A vibrating parts feeder stands on a steel table with four legs of 50 mm square tube. Crosspieces are to join the legs across the table's short side, where the legs' facing sides are 350 mm apart, both at the top and near the floor. The upper ones also support the table top: feeder and top weigh 180 kg, shared by two such pieces and their two longer neighbours, so reckon with 450 N in the middle of each. The load shakes all the time. The joints are permanent and the table is painted. Each year calls for 288 pieces.

The joint to the leg matters most, because vibration works on it constantly. I take the legs' own size, 50 mm square tube with a 4 mm wall in S235: the faces meet flush, the wall is thick enough for a sound MIG weld, and one tube is stocked for the table. The flush sides leave no ledge for a fillet: there the weld fills the groove between the sawn end and the leg's rounded corner. A fillet runs across the leg's face below each piece, and also above the ones near the floor; the upper ones lie against the table top there.

With 450 N in the middle of 350 mm, the moment is 39 N m. The tube's section modulus is about 9.5 cm³ at its vent hole, so it sees about 4 MPa, and the shaking has little to feed on. Each piece is sawn square to 350 mm. One 4 mm hole in the middle of a wall lets hot air out while the second end is welded shut.

The model, in build123d:

```python
"""Short table rail."""

from build123d import *

UP = (0, 0, 1)
DOWN = (0, 0, -1)
PY = (0, 1, 0)
TUBE = 50
TUBE_WALL = 4
TABLE_X = 200
FEATURES = []  # each feature as it is cut, for the shop's programs


def feature(kind, **sizes):
    FEATURES.append(dict(sizes, kind=kind))


def bosses(points, d, length, way=UP, mode=Mode.ADD):
    with Locations(*(Plane(p, z_dir=way) for p in points)):
        Cylinder(d / 2, length, align=(Align.CENTER, Align.CENTER, Align.MIN), mode=mode)


def holes(points, d, depth, way=DOWN, kind="drill", lead=0, **more):
    """lead: the width of the chamfer at the mouth."""
    bosses(points, d, depth, way, Mode.SUBTRACT)
    if lead:
        with Locations(*(Plane(p, z_dir=way) for p in points)):
            Cone(d / 2 + lead, d / 2 - 1, lead + 1, align=(Align.CENTER, Align.CENTER, Align.MIN), mode=Mode.SUBTRACT)
    feature(kind, points=points, d=d, depth=depth, way=way, lead=lead, **more)


def plate(outline, t):
    extrude(outline, t, dir=UP)
    feature("plate", outline=outline, t=t)


length = 2 * TABLE_X - TUBE

with BuildPart() as part:
    with BuildSketch(mode=Mode.PRIVATE) as section:
        RectangleRounded(TUBE, TUBE, TUBE_WALL + 1)
        RectangleRounded(TUBE - 2 * TUBE_WALL, TUBE - 2 * TUBE_WALL, 1, mode=Mode.SUBTRACT)
    plate(section.sketch, length)
    holes([(0, -TUBE / 2, length / 2)], 4, TUBE_WALL, PY)  # vent for welding

result = part.part
```
